Please design the left flank of the robot's upper hull, above the track. Positions are lengthwise from the middle axle (minus is forward), then height above the floor.

It laps the outer edge of a 6.35 mm shelf, flush with the shelf's underside at 308, between a nose plate at -694 and a tail plate at 790. A flat deck, its underside at 492.3, starts at -50. Ahead of it a gasketed cover slopes down; its gasket ends at -57.5, and the flank must stop at 496.6 there and 341.2 at the nose. Between -57.5 and -50 the flank stays at 492.3, so that a gutter under the seam drains out over it.

It carries a battery isolator at (-278, 385) and a stop button at (690, 450), both with 22 mm necks; two M63 vents at (278, 358) and (55, 448); and a fuse hatch centred at (515, 443), clear opening 170 × 62, with six M5 screws at 0 and ±85 by ±39. Battery straps pull on M6 screws at (-210, 408), (-156, 428), (138, 408) and (192, 428). Each strap holds 43 kg; allow 3 g. Outdoors, 12 a year.

Everything on this flank is an opening in one plane, so a flat laser-cut plate does the job. Only the six M5 threads are left to tap, in holes drawn at 5 mm but cut at 4.2 mm. The plate is 4.76 mm 5052 aluminium, which can be welded to the shelf, nose and tail.

The straps ask little of it. At 3 g a 43 kg battery pulls 1,270 N, shared by four screws over both flanks. That is 316 N each, or 11 MPa of bearing on a 6 mm screw. The thickness is more useful at the fuse hatch, whose six M5 screws thread directly into the plate.

The top edge follows the deck's underside, steps up 4.3 mm at -57.5, and then runs down parallel to the sloping cover. The switches get 22.4 mm holes and the vents 63.5 mm, for their necks to pass. The strap holes are 6.6 mm. The hatch opening has 12 mm corner radii.

CAD program (FreeCAD, mm):

```python
"""Left side, drawn lying flat: x runs toward the tail from the middle axle, y up from the floor, z out of the hull."""

import math
import FreeCAD as App
import Part
from FreeCAD import Vector

T5 = 4.76
T6 = 6.35
T13 = 12.7
CLEAR = {3: 3.4, 4: 4.5, 5: 5.5, 6: 6.6, 8: 9, 10: 11, 12: 13.5}
NOSE_Y = -705
TAIL_Y = 796
NOSE_Z = 345
DECK_Z = 505
DECK_Y = -50
SHELF_Z = 308
FRONT_Y = NOSE_Y + T5 + T6
BACK_Y = TAIL_Y - T6
SLOPE = math.degrees(math.atan2(DECK_Z - NOSE_Z, DECK_Y - NOSE_Y))
GASKET_GAP = 1.6
GUTTER_Y = -57.5
STRAP_Y = (-183, 165)
STRAP_SCREWS = [(-27, 408), (27, 428)]
ISOLATOR_AT, STOP_AT, SWITCH_HOLE = (-278, 385), (690, 450), 22.4  # in the left side, where the tyres shield them
VENTS, VENT_D = [(278, 358), (55, 448)], 63  # inlet and outlet for the batteries' gas, 19 cm2 each by EN 62485
FUSE_HATCH, FUSE_HATCH_RIM, FUSE_HATCH_AT = (170, 62), 16, (515, 443)
FUSE_HATCH_SCREWS = [(k * FUSE_HATCH[0] / 2, s * (FUSE_HATCH[1] + FUSE_HATCH_RIM) / 2) for k in (-1, 0, 1) for s in (-1, 1)]


def cos(angle):
    return math.cos(math.radians(angle))


def tan(angle):
    return math.tan(math.radians(angle))


def outline(corners):
    """A face through corners (x, y)."""
    points = [Vector(x, y, 0) for x, y in corners]
    return Part.Face(Part.makePolygon(points + points[:1]))


def holes(diameter, points):
    return [Part.makeCylinder(diameter / 2, T5, Vector(x, y, 0)) for x, y in points]


def slope_z(y, below=0):
    """The height of the sloping cover at y, or of a plane so far below its top."""
    return NOSE_Z + (y - NOSE_Y) * tan(SLOPE) - below / cos(SLOPE)


services = True

under = T5 + GASKET_GAP
side = outline([(FRONT_Y, SHELF_Z), (BACK_Y, SHELF_Z), (BACK_Y, DECK_Z - T13), (GUTTER_Y, DECK_Z - T13),
                (GUTTER_Y, slope_z(GUTTER_Y, under)), (FRONT_Y, slope_z(FRONT_Y, under))]).extrude(Vector(0, 0, T5))
cuts = holes(CLEAR[6], [(y + dy, z) for y in STRAP_Y for dy, z in STRAP_SCREWS])
if services:
    cuts += holes(SWITCH_HOLE, [ISOLATOR_AT, STOP_AT])
    cuts += holes(VENT_D + 0.5, VENTS)
    x, y = FUSE_HATCH_AT
    hatch = Part.makeBox(FUSE_HATCH[0], FUSE_HATCH[1], T5, Vector(x - FUSE_HATCH[0] / 2, y - FUSE_HATCH[1] / 2, 0))
    cuts.append(hatch.makeFillet(12, [e for e in hatch.Edges if abs(e.CenterOfMass.z - T5 / 2) < 0.01]))
    cuts += holes(5, [(x + dx, y + dy) for dx, dy in FUSE_HATCH_SCREWS])

result = side.cut(cuts)
Part.show(result)
```
